On the side wall of an outdoor control cabinet, an upright mounting rail carries the terminals for signals and measuring leads; this part holds the rail off the wall. The rail is 35 mm wide and 220 mm long. Two M5 screws hold it, 100 mm above and below its middle, driven from inside the cabinet, and their tips stand 7 mm behind the rail's seat. The wall is thin stainless steel 304 that must stay unpierced, and there is no reaching behind the part once it is in place. Fingers press on the terminals toward the wall with up to 60 N. The room is 100 mm wide, runs from 150 mm below the rail's middle to 170 mm above it, and lets the seat lie up to 20 mm off the wall. The air is damp, at -25 to 55 °C. Yearly need: 200.

A shallow channel with its open side to the wall does the job with two bends. Its long edges stand on the wall, where they can be welded from outside, so the wall keeps its skin. It is stainless 304, like the wall.

The channel is 12 mm high. The screws reach 7 mm behind the seat, which leaves 5 mm before the wall. Two 6.4 mm holes, 200 mm apart, take pressed-in M5 nuts, since no spanner gets behind.

The sheet is 2 mm thick. Under 60 N, a 60 mm length of the web spanning 76 mm between the flanges sees about 30 MPa and gives less than 0.1 mm. The channel is 80 mm wide and 260 mm long, so the rail rests on it over its full length.

The model, in CadQuery:

```python
"""Terminal channel.

The origin is the channel's middle on the wall; x points down and z off the wall.
The rail's middle lies 10 mm below the channel's, at x = 10.
"""

import cadquery as cq

PLATE = 2
CLINCH_HOLE = {4: 5.4, 5: 6.4, 6: 8.7}
CHANNEL_Z = 256
CHANNEL_W = 80
CHANNEL_L = 260
CHANNEL_H = 12
SIDE_RAIL_Z = 246
SIDE_RAIL_SCREWS = (-100, 100)

inside = (
    cq.Workplane("XY")
    .box(CHANNEL_L, CHANNEL_W - 2 * PLATE, CHANNEL_H - PLATE, centered=(True, True, False))
    .edges("|X and >Z")
    .fillet(PLATE)
)

channel = (
    cq.Workplane("XY")
    .box(CHANNEL_L, CHANNEL_W, CHANNEL_H, centered=(True, True, False))
    .edges("|X and >Z")
    .fillet(2 * PLATE)
    .cut(inside)
    .faces(">Z")
    .workplane(origin=(0, 0, 0))
    .pushPoints([(CHANNEL_Z - SIDE_RAIL_Z + x, 0) for x in SIDE_RAIL_SCREWS])
    .hole(CLINCH_HOLE[5])
)

result = channel
```
